Job: give the rubber sole of a robot's foot something firm to lie on. The foot's underside is hollowed by pockets, the widest 40 x 40 mm, and the rubber, 3 mm thick, would sag into them.

From the ankle's axis, the right foot reaches 130 mm forward, 100 back, 55 inward and 75 outward, with 14 mm corner radii. The left foot is its mirror image. Six M5 cap screws on a 72 mm circle round the axis, the first straight ahead, hold the foot to its force sensor; their heads sit sunk in 10 mm counterbores and must stay reachable from below. Both faces are glued.

A landing puts 1,770 N on the foot, at worst on a tenth of its area. Keep it light, since it swings with every step. Four a year.

The plate only has to span the pockets, so it can be thin. A tenth of the sole is about 3,000 mm², which makes 0.59 MPa. Over a 40 mm square pocket, held at its edges, 1.5 mm of sheet sees 0.31 x 0.59 x 40²/1.5² = 130 MPa. 6061-T6 yields at about 275.

It follows the foot's outline, 230 x 130 mm, so the rubber is backed right to the rim, where a tilted foot lands first.

Six 10 mm holes match the counterbores. A hex key reaches the screws through them, and the glued sole stays on when the sensor is serviced.

The sheet is flat and its screw circle is symmetrical, so turned over it fits the left foot. One laser-cut shape serves both.

CAD program (OpenSCAD, mm):

```openscad
// Sole plate. Backs the rubber over the foot's pockets.

$fn = 96;

COUNTERBORE = 10;
TOE = 130;
HEEL = 100;
FOOT_IN = 55;
FOOT_OUT = 75;
FOOT_R = 14;
SOLE_PLATE_T = 1.5;
SENSOR_CIRCLE = 72;
eps = 0.01;

module polar(diameter, count, start = 0) {
    for (k = [0 : count - 1])
        rotate([0, 0, start + k * 360 / count])
            translate([diameter / 2, 0, 0])
                children();
}

module window(x0, x1, y0, y1, radius) {
    translate([x0 + radius, y0 + radius])
        offset(r = radius)
            square([x1 - x0 - 2 * radius, y1 - y0 - 2 * radius]);
}

thickness = SOLE_PLATE_T;

difference() {
    linear_extrude(height = thickness)
        window(-TOE, HEEL, -FOOT_IN, FOOT_OUT, FOOT_R);

    // over the foot's screws
    polar(SENSOR_CIRCLE, 6)
        translate([0, 0, -eps])
            cylinder(d = COUNTERBORE, h = thickness + 2 * eps);
}
```
